- Protects a sensor lead of 3 mm diameter that runs inside a pallet fork, from its heel toward its tip.
- Datum: the heel's front face, x toward the tip.
- The fork is a steel channel, open below. A fixed support leg stands inside it, 9 mm from the channel's inner flange, and the fork rises and falls past that leg.
- The lead enters at x = 0. From x 960 on, a reinforcing plate covers the flange.
- No load but the lead's own weight and floor dirt.
- Two per truck, 300 a year.

A loose lead in a 9 mm gap would soon be caught between fork and leg. A plain steel tube along the flange keeps it out of the way.

I take 6 x 1 mm tube in S235. Its 4 mm bore leaves 1 mm over the lead, enough to push it through, and its outside leaves 3 mm to the leg. The tube is cut to 925 mm, so it starts at the heel and stops 35 mm short of the reinforcing plate. There the lead can turn off toward the sensor.

The tube is sawn and brazed to the flange. Mild steel brazes readily, and clips or screws would take up the little clearance there is.

Sawn square, the bore would have a sharp edge at both ends, which would chafe the lead where it passes in and out. So both ends have a 0.5 mm chamfer inside, free of burrs; that leaves 0.5 mm of the wall's end face.

CAD program (CadQuery, mm):

```python
"""Fork conduit. The tube lies along z here: z = 0 is its end at the heel, and z runs toward the fork's tip, as x does in the brief."""

import cadquery as cq

CONDUIT_D = 6
CONDUIT_WALL = 1
CONDUIT_L = 925
LEAD_IN = 0.5  # chamfer inside both ends


def make_fork_conduit():
    """Its bore is chamfered at both ends, so that no sharp edge chafes the lead."""
    outer, inner = CONDUIT_D / 2, CONDUIT_D / 2 - CONDUIT_WALL
    return (
        cq.Workplane("XZ")
        .polyline([(inner + LEAD_IN, 0), (outer, 0), (outer, CONDUIT_L), (inner + LEAD_IN, CONDUIT_L), (inner, CONDUIT_L - LEAD_IN), (inner, LEAD_IN)])
        .close()
        .revolve(360, (0, 0, 0), (0, 1, 0))
    )


result = make_fork_conduit()
```
